This piece joins a telescope's barrel to its tilting fork. Take the tilt bolt's axis as datum.

The barrel is 45 mm in diameter, with its axis 49 mm above the datum and square to the bolt. It is held by two M3 x 10 cheese-head screws from below, 19 mm to each side of the bolt along the barrel. Their heads are 5.5 mm across and 2 mm high. They pass the 1 mm barrel wall into a 4 mm strip inside.

The fork is 7.2 mm wide, with its floor 10 mm below the datum and its cheeks ending 7.5 mm above. An M6 bolt crosses it. A 0.5 mm friction washer, 14 mm across, lies on each side of your piece, and a spring clamps the stack with 293 N.

The telescope weighs 1.2 kg and may be pushed down with 30 N. It must tilt at least 30° each way and then stop firmly. 300 a year, polished.

A tongue for the fork and a cradle for the barrel make one piece, milled from C360 brass bar. There is then no joint between them to work loose.

The tongue is 6 mm thick. With two washers it fills 7 mm of the 7.2 mm fork, and the spring takes up the rest. Its hole is 6.1 mm for the M6 bolt. The tongue is 21 mm wide and ends 6.5 mm below the bolt, with corners of 4 mm radius. Those corners reach 10.96 mm from the bolt, farther than the floor at 10 mm, so they land on it at 38.5° and stop the tilt.

The cradle is 22 mm wide and 53 mm long with bowed ends, and is cut to the barrel's 45 mm curve. It is 5.5 mm thick under the barrel. Each screw head sits in a 6 mm recess, 1 mm deep, which lets the screw reach through the strip. The recesses clear the tongue by 5.5 mm.

CAD program (FreeCAD, mm):

```python
"""Saddle."""

import FreeCAD as App
import Part
from FreeCAD import Vector

BARREL_D = 45
AXIS_H = 49
SADDLE_W, SADDLE_L, SADDLE_BULGE, SADDLE_Z, SADDLE_T = 22, 47, 3, 21, 10
SADDLE_SCREWS, SADDLE_HOLE, SADDLE_SINK, SINK_D = [-19, 19], 3.4, 1, 6
TONGUE_T, TONGUE_W, TONGUE_DROP, TONGUE_R = 6, 21, 6.5, 4
BOLT_HOLE = 6.1


def saddle_plate():
    x, y, z = SADDLE_W / 2, SADDLE_L / 2, SADDLE_Z
    outline = Part.Wire([
        Part.Arc(
            Vector(-x, y, z), Vector(0, y + SADDLE_BULGE, z), Vector(x, y, z)
        ).toShape(),
        Part.LineSegment(Vector(x, y, z), Vector(x, -y, z)).toShape(),
        Part.Arc(
            Vector(x, -y, z), Vector(0, -y - SADDLE_BULGE, z), Vector(-x, -y, z)
        ).toShape(),
        Part.LineSegment(Vector(-x, -y, z), Vector(-x, y, z)).toShape(),
    ])
    plate = Part.Face(outline).extrude(Vector(0, 0, SADDLE_T))
    corners = [e for e in plate.Edges if e.BoundBox.ZLength > SADDLE_T / 2]
    return plate.makeFillet(1, corners)


barrel = Part.makeCylinder(
    BARREL_D / 2, 2 * SADDLE_L, Vector(0, -SADDLE_L, AXIS_H), Vector(0, 1, 0)
)

# the tongue's heels meet the floor of the fork and end the tilt
tongue = Part.makeBox(
    TONGUE_T,
    TONGUE_W,
    SADDLE_Z + TONGUE_DROP,
    Vector(-TONGUE_T / 2, -TONGUE_W / 2, -TONGUE_DROP),
)
heels = [
    e for e in tongue.Edges
    if e.BoundBox.ZMax < 0 and e.BoundBox.XLength > TONGUE_T / 2
]
tongue = tongue.makeFillet(TONGUE_R, heels)

holes = [
    Part.makeCylinder(
        BOLT_HOLE / 2, TONGUE_T, Vector(-TONGUE_T / 2, 0, 0), Vector(1, 0, 0)
    )
]
for y in SADDLE_SCREWS:
    foot = Vector(0, y, SADDLE_Z)
    holes.append(Part.makeCylinder(SADDLE_HOLE / 2, SADDLE_T, foot))
    holes.append(Part.makeCylinder(SINK_D / 2, SADDLE_SINK, foot))

saddle = saddle_plate().cut(barrel).fuse(tongue)
for hole in holes:
    saddle = saddle.cut(hole)

result = saddle.removeSplitter()
Part.show(result)
```
